One end of a pet ball's whirling core needs a bearing journal that also keeps a push-button from falling out. Heights are from the ball's centre: it mounts on a polycarbonate roof at z = 18, round an 8.88 mm boss that ends at 20.2, with two slots 2.2 mm wide reaching x = ±5.75 through the roof to its underside at 15.8. It runs in a greased nylon ring of 11.0 mm bore from 20.8 to 22.8, below which a funnel opens to a hub face at 19.0; the button's 8.4 mm flange has its top at 21.9 and its 7 mm head must pass. Speed is 1,700 rpm with 2.8 N across the bearing, falls push along the axis, everything must stay below 23.4, and 200,000 a year are wanted.

Acetal runs well in greased nylon and bends enough for snap hooks, so one moulding does the whole job without screws. The journal is 10.8 mm, 0.2 mm clear. Over the 1.5 mm that bears, the pressure is 2.8 / (10.8 x 1.5) = 0.17 N/mm².

A 17 mm flange, 0.8 mm thick, rests on the roof and leaves 0.2 mm to the hub's face, so it takes a fall on this pole. The wall is 1 mm, and the 8.8 mm bore grips the boss. At the top a lip of 7.2 mm bore lets the button's head through and holds its flange. A 0.5 mm bevel on the nose helps it into the funnel.

Two hooks, 0.8 mm thick and 2 mm wide, snap under the roof and stop the bush turning. They bend 0.35 mm over 3.5 mm: 1.5 x 0.8 x 0.35 / 3.5² = 3.4% strain, acceptable for a single snap.

The part in FreeCAD (millimetres):

```python
"""Pole bush."""

import math
import FreeCAD as App
import Part
from FreeCAD import Vector

BLEND = 0.4
CORE_FLAT = 18
CEILING = 15.9
RUN_CLEAR = 0.2
FIT = 0.2  # between pieces that lie still in each other
POLE_BORE_D = 11  # the nylon ring in which the bush runs
BUSH_WALL = 1
BUSH_FLANGE_D = 17
BUSH_FLANGE_T = 0.8
BUSH_TOP = 22.8
BUSH_NOSE = 0.5
HOOK_X, HOOK_T, HOOK_W, HOOK_BARB, HOOK_NOSE, HOOK_GAP = 5.7, 0.8, 2, 0.4, 1.1, 0.5  # two hooks snap the bush through the cover's roof, bent 3.4%, and key it
HOOK_ROOT, HOOK_Z, HOOK_TURNS = 19.3, CEILING - 0.1, (0, 180)
BUSH_BORE_D = POLE_BORE_D - RUN_CLEAR - 2 * BUSH_WALL
SWITCH_MAKES, SWITCH_TRAVEL = 0.4, 0.9
PLUNGER_PLAY = 0.15
BUTTON_TRAVEL = PLUNGER_PLAY + (SWITCH_MAKES + SWITCH_TRAVEL) / 2
HEAD_D = 7
FLANGE_T = 0.9
FLANGE_TOP = 21.9
POLE_BOSS_TOP = FLANGE_TOP - FLANGE_T - BUTTON_TRAVEL


def profile(corners, y=0):
    """A face with these corners (x, z), square to the y axis."""
    points = [Vector(x, y, z) for x, z in corners]
    return Part.Face(Part.makePolygon(points + points[:1]))


def turned(*steps):
    """A solid of revolution about z. A step is a corner (r, z)."""
    return profile(steps).revolve(Vector(0, 0, 0), Vector(0, 0, 1), 360)


def circles(form, *corners):
    """The edges that these corners (r, z) of a turned form make."""
    return [e for e in form.Edges if isinstance(e.Curve, Part.Circle) and any(math.dist((e.Curve.Radius, e.Curve.Center.z), corner) < 0.01 for corner in corners)]


def at_hooks(form):
    """A copy of this form at each of the bush's hooks."""
    return [form.rotated(Vector(0, 0, 0), Vector(0, 0, 1), turn) for turn in HOOK_TURNS]


def hook_reliefs():
    x0, x1, width = BUSH_BORE_D / 2 - HOOK_GAP, HOOK_X + HOOK_GAP, HOOK_W + 2 * HOOK_GAP
    return at_hooks(Part.makeBox(x1 - x0, width, HOOK_ROOT - CORE_FLAT, Vector(x0, -width / 2, CORE_FLAT)))


# Journal and thrust flange at one end of the core; its lip keeps the push-button in
journal, bore, lip, flange = (POLE_BORE_D - RUN_CLEAR) / 2, BUSH_BORE_D / 2, (HEAD_D + RUN_CLEAR) / 2, BUSH_FLANGE_D / 2
shoulder, back, barb, tip = (journal + 0.03, CORE_FLAT + BUSH_FLANGE_T), HOOK_X - HOOK_T, HOOK_X + HOOK_BARB, HOOK_Z - FIT - HOOK_NOSE
bush = turned((bore + BLEND, CORE_FLAT), (flange, CORE_FLAT), (flange - 0.05, shoulder[1]), shoulder, (journal - 0.01, BUSH_TOP - BUSH_NOSE), (journal - BUSH_NOSE, BUSH_TOP),
              (lip, BUSH_TOP), (lip, FLANGE_TOP + 0.15), (lip + 0.15, FLANGE_TOP), (bore - 0.03, FLANGE_TOP), (bore, POLE_BOSS_TOP), (bore, CORE_FLAT + BLEND))
bush = bush.makeFillet(BLEND, circles(bush, shoulder))
bush = bush.makeFillet(0.1, circles(bush, (bore - 0.03, FLANGE_TOP)))
for relief in hook_reliefs():
    bush = bush.cut(relief)
hook = profile([(back, tip), (HOOK_X - FIT, tip), (barb, HOOK_Z - FIT), (barb, HOOK_Z), (HOOK_X, HOOK_Z), (HOOK_X, HOOK_ROOT), (back, HOOK_ROOT + 1.5)], -HOOK_W / 2)
bush = bush.multiFuse(at_hooks(hook.extrude(Vector(0, HOOK_W, 0)))).removeSplitter()

result = bush
Part.show(result)
```
